When our humanoid falls on chest or back, a foam pad stops the trunk. Design what stands between pad and cage; two a year, front and back alike.

Datum: middle of the cage's open face, 140 wide and 160 high. Its four plates are 2.5 mm thick and show their edges. M2.5 threads lie at x ±64.5, y ±74.5. The pad is 140 wide, from y −80 to 66, with an opening of 84 × 104 about the datum; on the back pad this runs on out of the top edge. Its back must lie 13 mm off the cage, and it pushes with 0.2 MPa wherever it is backed. Hands need an opening of at least 80 × 100 mm in the middle.

In a sideways dive about 500 N bends the cage's side plates inward; please hold their edges. Inside the cage, screw tips begin 3.25 mm behind the open face, and other mounts stand beyond y ±60. Keep it light.

The pad only gives its full force if its whole face is backed, but a solid frame 13 mm deep would be heavy. I make it hollow: 1 mm skins with 1 mm ribs about 21 mm apart. As a strip fixed at both ribs, 20 mm of skin under 0.2 MPa sees 0.2 × 20² / (2 × 1²) = 40 MPa, near what PA12 bears, so only the corner cells, held on four sides, are wider. Closed cells can't be machined or moulded in one piece, so it is sintered from nylon powder. An 8 mm hole in the back of each cell lets the powder out.

The outside matches the cage, 140 × 160 mm, and the opening is 84 × 104. Solid posts at the corners take the screws, whose heads sit deep on 3 mm of nylon.

Two ledges, 116 mm long and 3 mm high, stand 0.2 mm inside the side plates and back them in a dive. They stay short of the screw tips and the mounts; a 0.8 mm chamfer leads them in.

The part in CadQuery (millimetres):

```python
"""Pad frame. A hollow frame with cross ribs. It backs the whole of a trunk pad, leads a fall into the cage's edges, and keeps the cage square; its ledges back the cage's sides when a dive lands on a shoulder."""

import cadquery as cq

CLEAR = {2: 2.2, 2.5: 2.7, 3: 3.4}
CAGE_W = 140
CAGE_H = 160
CAGE_WALL = 2.5
CORNER_W = 6
CORNER_X, CORNER_RISE = CAGE_W / 2 - CAGE_WALL - CORNER_W / 2, CAGE_H / 2 - CAGE_WALL - CORNER_W / 2
PAD_FRAME_T, PAD_FRAME_WALL, PAD_FRAME_SEAT, PAD_WINDOW = 13, 1, 3, (84, 104)
PAD_CELLS, POWDER_HOLE = (4, 5), 8  # cells along the window's width and height
LEDGE_W, LEDGE_L, LEDGE_H, LEDGE_PLAY, LEDGE_LEAD = 3, 116, 3, 0.2, 0.8  # a pad frame's ledges stand behind the edges of the cage's sides
DRIVER_HOLE = 5.6
UP = (True, True, False)
BOTH = (1, -1)


def corners_of(x, y):
    return [(a * x, b * y) for a in BOTH for b in BOTH]


wall, bolts, (wide, high), (across, up) = PAD_FRAME_WALL, corners_of(CORNER_X, CORNER_RISE), PAD_WINDOW, PAD_CELLS
band = (CAGE_W - wide) / 2
room = band - 2 * wall
cells = [
    ((wide / across, high + band, across, 2), (wide / across - wall, room)),
    ((wide + band, high / up, 2, up), (room, high / up - wall)),
    ((wide + band, high + band, 2, 2), (room, room)),
]
window = cq.Workplane("XY").rect(wide, high).extrude(PAD_FRAME_T).edges("|Z").fillet(6)
frame = cq.Workplane("XY").rect(CAGE_W, CAGE_H).extrude(PAD_FRAME_T).edges("|Z").fillet(2).cut(window)
for grid, size in cells:
    pockets = cq.Workplane("XY", origin=(0, 0, wall)).rarray(*grid).box(*size, PAD_FRAME_T - 2 * wall, centered=UP)
    holes = cq.Workplane("XY").rarray(*grid).circle(POWDER_HOLE / 2).extrude(wall)
    frame = frame.cut(pockets).cut(holes)

posts = cq.Workplane("XY").pushPoints(bolts).rect(9.2, 9.2).extrude(PAD_FRAME_T)
frame = (
    frame.union(posts)
    .faces(">Z")
    .workplane(origin=(0, 0, PAD_FRAME_T))
    .pushPoints(bolts)
    .cboreHole(CLEAR[2.5], DRIVER_HOLE, PAD_FRAME_T - PAD_FRAME_SEAT)
)

ledges = (
    cq.Workplane("XY")
    .rarray(CAGE_W - 2 * (CAGE_WALL + LEDGE_PLAY) - LEDGE_W, 1, 2, 1)
    .rect(LEDGE_W, LEDGE_L)
    .extrude(-LEDGE_H)
)
frame = frame.union(ledges).edges("<Z").edges("<X or >X").chamfer(LEDGE_LEAD)

result = frame
```
